Each control surface of a drone has a servo inside the wing or tail, which must come out from below for service. Design the cover that closes the opening and holds the servo on its side. Datum: centre of the cover's outer face; x along the hinge, y aft, z inward, mm.
- The recess is 108.6 x 80.6 with 6.3 corners and 2.5 deep. Its screws, 2.9 tapping, are 99 x 71 apart.
- Servo case 40 (y) x 20 (z), from x -43 to -6, centred at y -2, z 12.5.
- Its mounting flange bears toward -x on the plane x = -16. Tapping screws of 2.9 enter along x at y -26 and 22, z 7.5 and 17.5.
- The arm is 3 thick, centred on x -0.5. It turns about y 8, z 12.5, reaches 26 out through the cover, and swings 40° each way.
- Stall torque 5 N m. Rain outside. 240 a year.

At stall the servo pushes on its two screw rows, 48 mm apart, with 5 N m / 0.048 m = 104 N. The pushrod on the arm's end adds a side load along y: 5 N m / 0.026 m = 192 N, and 251 N at the ends of the swing, where its lever is 26 x cos 40° = 19.9 mm. Two solid lugs grown from the cover take both, each 10 mm long, 7.4 wide and 20 high. If one lug gets the whole side load, 10 mm above the plate, it bends with 251 N x 10 mm / (10 x 7.4² / 6 mm³) = 27.5 MPa; printed PA12 breaks at about 45 MPa. They stand 0.3 mm off the ends of the case, so they also locate it. Pilot holes of 2.3 mm run right through them.

Plate and lugs in one piece would need a mould with side cores, so the cover is printed in PA12, flat side down.

The plate is 108 x 80 x 2.5 mm with 6 mm corners, and lies flush in its recess with 0.3 mm all round. The arm leaves through a slot of 6 x 44 mm: 1.5 mm of room on each side, and about 5 mm at the ends of its swing. Keeping the slot that small keeps most of the rain out.

The part in CadQuery (millimetres):

```python
"""Servo cover."""

import cadquery as cq

TAPPING_PILOT = 2.3
SERVO = (37, 40, 20)  # standard case
SERVO_HOLES, SERVO_FLANGE, SERVO_SHAFT_OFF = (48, 10), (-16, 2.5), 10  # standard 48 x 10 pattern
COVER, COVER_Y, COVER_SCREWS = (108, 80, 2.5), -8, (99, 71)
UP = (True, True, False)


def corners(wide, long):
    return [(x * wide / 2, y * long / 2) for x in (-1, 1) for y in (-1, 1)]


SERVO_SCREWS = [(y - SERVO_SHAFT_OFF, z) for y, z in corners(*SERVO_HOLES)]

lug = (10, 7.4, SERVO[2])

plate = (
    cq.Workplane("XY")
    .box(*COVER, centered=UP)
    .edges("|Z")
    .fillet(6)
    .faces(">Z")
    .workplane(origin=(0, 0, 0))
    .pushPoints(corners(*COVER_SCREWS))
    .hole(3.2)
)
window = (
    cq.Workplane("XY")
    .box(6, 44, COVER[2], centered=UP)
    .edges("|Z")
    .fillet(2.5)
    .translate((-0.5, -COVER_Y, 0))
)
lugs = (
    cq.Workplane("XY", origin=(0, 0, COVER[2]))
    .pushPoints([(SERVO_FLANGE[0] - lug[0] / 2, y - COVER_Y) for y, _ in SERVO_SCREWS[::2]])
    .box(*lug, centered=UP)
)
pilots = (
    cq.Workplane("YZ", origin=(SERVO_FLANGE[0], 0, 0))
    .pushPoints([(y - COVER_Y, z + COVER[2] + SERVO[2] / 2) for y, z in SERVO_SCREWS])
    .circle(TAPPING_PILOT / 2)
    .extrude(-lug[0])
)

result = plate.cut(window).union(lugs).cut(pilots)
```
